Between a tow tractor's welded end plate and its bought pintle hook goes a part that lets other hooks be fitted later. Heights are from the floor and widths from the truck's middle: the end plate is 25 mm thick, reaches 158 mm to each side and from 35 to 327 mm high, and has M16 threads at ±59 mm, 106 and 266 mm high. The hook's base is 13 mm thick, 114 mm wide and 76 mm high, centred 174 mm high, and takes M12 x 25 bolts at ±43 mm, 22.25 mm above and below its centre. The train pulls with up to 3,300 N, straight back or sideways, 139 mm behind the hook's mounting face. We need 150 a year, for indoor work with knocks from drawbars.

The two bolt patterns don't match, so the part is a plate with both: clearance holes of 17.5 mm for the end plate's M16 bolts, and M12 threads for the hook. Another hook then needs only another plate.

Sideways pull is the worst case: 3,300 x 0.139 = 459 N·m, which puts 459/(2 x 0.086) = 2,670 N on each of two M12 bolts. They stand 46 and 70 mm from the M16 rows, so the plate bends there with up to 158 N·m. Half its width, less a bolt hole, is 65 mm, which gives about 65 MPa at 15 mm thickness. The M12 x 25 bolts pass the 13 mm base and engage 12 mm, one diameter, without reaching the end plate.

The plate is 154 mm wide and 208 mm high, so the M16 heads sit above and below the hook's base with at least 16 mm to spare, and a socket fits. S235 is laser-cut, tapped in a jig and powder-coated. Corners are rounded to 10 mm.

The model, in CadQuery:

```python
"""Adapter plate."""

import cadquery as cq

ADAPTER_T, ADAPTER_HALF, ADAPTER_Z, ADAPTER_R = 15, 77, (82, 290), 10
ADAPTER_BOLTS = [(y, z) for y in (-59, 59) for z in (106, 266)]
HOOK_BOLTS = [(y, 174 + z) for y in (-43, 43) for z in (-22.25, 22.25)]  # 3 3/8 x 1 3/4 inch pintle pattern
CLEAR = {3: 3.4, 4: 4.5, 5: 5.5, 6: 6.6, 8: 9, 10: 11, 12: 13.5, 16: 17.5}


def holes(spots, d, depth):
    return cq.Workplane("YZ").pushPoints(spots).circle(d / 2).extrude(depth)


result = (
    cq.Workplane("YZ")
    .center(0, sum(ADAPTER_Z) / 2)
    .rect(2 * ADAPTER_HALF, ADAPTER_Z[1] - ADAPTER_Z[0])
    .extrude(ADAPTER_T)
    .edges("|X")
    .fillet(ADAPTER_R)
    .cut(holes(ADAPTER_BOLTS, CLEAR[16], ADAPTER_T))
    .cut(holes(HOOK_BOLTS, 12, ADAPTER_T))
)
```
